On each side of a toy spaceman's helmet sits a fixed ear that should look like a big adjusting knob; the toy sells 100,000 a year, so 200,000 ears are needed. The helmet is two half shells that close on each other along a seam through the ear's axis, and together they leave a round hole of 25.2 mm in a 1.2 mm wall, with a flat across it 12.1 mm in front of the axis, in a seat that is level out to a radius of about 15.8 mm. The ear must neither turn nor come off when a child pulls at it or the toy falls 850 mm on its side.

Since the shells close round the hole, the ear can be held by its shape alone, without screw or glue. A 25 mm neck passes the wall, and behind it a flange of 28.2 mm overlaps the hole's edge by 1.5 mm. The groove between ear and flange is 1.4 mm wide for the 1.2 mm wall. A flat on the neck, 12 mm from the axis, meets the one in the hole and stops the ear turning.

It is moulded in coloured translucent PS. The groove can't be drawn along the axis, so two slides form it.

Thirteen round teeth make the knob. They reach 15.2 mm from the axis, inside the level seat, and stand 7.2 mm proud, with their outer edges rounded to 0.9 mm for small hands. The inside is hollowed to 22 mm, which leaves 1.2 mm in the face and 1.5 mm in the round of the neck. At the teeth up to 4.2 mm remains, so they cool last and may sink slightly.

CAD program (build123d, mm):

```python
"""Ear. About its own axis; z = 0 lies on the seat."""

from build123d import *

WALL = 1.2
STANDING = (Align.CENTER, Align.CENTER, Align.MIN)
DOWN = (0, 0, -1)
EAR_R, EAR_H, EAR_TEETH = 15.2, 7.2, 13
EAR_TOOTH_R = 2.6
EAR_NECK_D, EAR_FLAT = 25, 12


def turned(profile, at=(0, 0, 0), axis=(0, 0, 1)):
    """A solid of revolution from points (radius, height along the axis)."""
    return Solid.revolve(Face(Wire.make_polygon([(r, 0, h) for r, h in profile])), 360, Axis.Z).moved(Plane(at, z_dir=axis).location)


def pin(d, at, axis, length, taper=0.0):
    """A round pin from at along axis, which narrows by taper on its way."""
    return turned([(0, 0), (d / 2, 0), (d / 2 - taper * length, length), (0, length)], at, axis)


with BuildPart() as tooth:
    with Locations((EAR_R - EAR_TOOTH_R, 0, 0.1)):
        Cone(EAR_TOOTH_R, EAR_TOOTH_R - 0.15, EAR_H - 0.1, align=STANDING)
    fillet(tooth.edges().sort_by(Axis.Z)[-1], 0.9)
with BuildPart() as ear:
    add(turned([(0, 0.1), (EAR_R - 1.5, 0.1), (EAR_R - 1.65, EAR_H - 1.2), (EAR_R - 2.4, EAR_H - 0.5), (0, EAR_H - 0.5)]))
    with PolarLocations(0, EAR_TEETH):
        add(tooth.part)
    neck, under = EAR_NECK_D / 2, -WALL - 0.1
    with BuildPart(mode=Mode.PRIVATE) as stem:
        add(pin(EAR_NECK_D, (0, 0, 0.5), DOWN, 0.8 - under))
        with Locations((0, -EAR_FLAT - 5, 0)):
            Box(20, 10, 10, mode=Mode.SUBTRACT)
    add(stem.part)
    add(turned([(0, under), (neck + 1.6, under), (neck + 1.55, under - WALL + 0.3), (neck + 1.2, under - WALL), (0, under - WALL)]))
    add(turned([(0, under - 2), (neck - 1.5, under - 2), (neck - 1.6, EAR_H - 2.2), (neck - 2.2, EAR_H - 0.5 - WALL), (0, EAR_H - 0.5 - WALL)]), mode=Mode.SUBTRACT)

result = ear.part
```
